- Rear door of the electrical cabinet in a polishing machine; it must keep out dust and splashes.
- Datum: middle of the doorway at deck level, seen from outside.
- Doorway: 936 wide, 1,113 high. The frame's sealing face lies 27.3 inside the body's back and carries foam 6 thick and 50 wide, centred 443 to each side and at heights 25 and 1,088.
- Hinges: axis 459 to the left, 8 inside the body's back, at heights 140 and 975. The door opens past 100°.
- Quarter-turn lock for a 22.3 hole, 350 to the right at height 560, where its cam reaches a keeper on the post.
- Filter fan in the middle at height 480; outlet filter 200 to the left at 930. Each clips into a 124 square cut-out.
- The door should not stand proud of the body.
- Yearly need: 40.

A flat sheet this size would flex and seal badly, so the door is a shallow pan, 900 × 1,075 mm, with all four edges folded in. It is laser-cut from 1.9 mm DC01, folded, welded at the corners and powder coated.

The edges are 21 mm deep, which is set by the seal. With the door's face 1.9 mm inside the body's back, the rims stand 4.4 mm from the frame and press 1.6 mm into the 6 mm foam. The folds also stiffen the border between hinges and lock. At the corners they stop short of each other, so that each can be bent freely. Left open, each corner would have a slit 2.7 mm wide, which leads past the foam into the cabinet and would let in dust and splashes. Before coating, all four corners are therefore welded shut over the full 21 mm depth and ground round to match the bends. The slit is wider than the sheet is thick, so the weld is laid against a copper backing bar.

The width leaves 18 mm to each jamb for the hinge knuckles, and the door clears the deck by 20 mm.

Two 124 mm square openings take the fan and the outlet. The fan sits low and the outlet high, so the air crosses the cabinet upward, the way warm air rises anyway. The lock's hole is near mid-height, so one cam draws the free edge in evenly.

The part in OpenSCAD (millimetres):

```openscad
// Cabinet door. CABINET_Z, LOCK_Z and the heights of fan and outlet count from the floor, 1020 below the deck;
// the part's own z = 0 lies 20 above the deck.

$fn = 96;

SKIN = 1.9;
DOOR_W = 900;
DOOR_DEEP = 21;
CABINET_Z = 1040;
CABINET_H = 1075;
LOCK_X = 350;
LOCK_Z = 1580;
BUTTON_HOLE = 22.3;
FAN_AT = [0, 1500];
OUTLET_AT = [-200, 1950];
FAN_CUT = 124;
eps = 0.1;

// A rectangle on y = 0, centred on x, with its two lower corners rounded.
module outline(width, depth, radius) {
    hull() {
        for (side = [-1, 1])
            translate([side * (width / 2 - radius), radius])
                circle(r = radius);
        translate([-width / 2, radius])
            square([width, depth - radius]);
    }
}

// Section of a sheet with both edges folded up, bent at an inner radius of one thickness.
module folded(width, depth, t = SKIN) {
    difference() {
        outline(width, depth, 2 * t);
        translate([0, t])
            outline(width - 2 * t, depth, t);
    }
}

// A corner between two folded edges, welded shut and ground round: their section, swept a quarter turn about z.
module welded_corner(bend) {
    rotate_extrude(angle = 90)
        intersection() {
            translate([bend - DOOR_W / 2, 0])
                folded(DOOR_W, DOOR_DEEP);
            translate([0, -eps])
                square(DOOR_DEEP + 2 * eps);
        }
}

// A door with four folded edges and closed corners; its face lies on y = 0 and its lower edge on z = 0.
module door_pan(height) {
    bend = 2 * SKIN;
    translate([0, 0, bend])
        linear_extrude(height = height - 2 * bend)
            folded(DOOR_W, DOOR_DEEP);
    translate([0, 0, height / 2])
        rotate([0, -90, 0])
            linear_extrude(height = DOOR_W - 2 * bend, center = true)
                folded(height, DOOR_DEEP);
    for (at = [[1, bend, 0], [-1, bend, 90], [-1, height - bend, 180], [1, height - bend, 270]])  // side, height, turn
        translate([at[0] * (DOOR_W / 2 - bend), 0, at[1]])
            rotate([-90, at[2], 0])
                welded_corner(bend);
}

difference() {
    door_pan(CABINET_H);

    translate([LOCK_X, -eps, LOCK_Z - CABINET_Z])
        rotate([-90, 0, 0])
            cylinder(d = BUTTON_HOLE, h = SKIN + 2 * eps);

    for (at = [FAN_AT, OUTLET_AT])
        translate([at[0] - FAN_CUT / 2, -eps, at[1] - FAN_CUT / 2 - CABINET_Z])
            cube([FAN_CUT, SKIN + 2 * eps, FAN_CUT]);
}
```
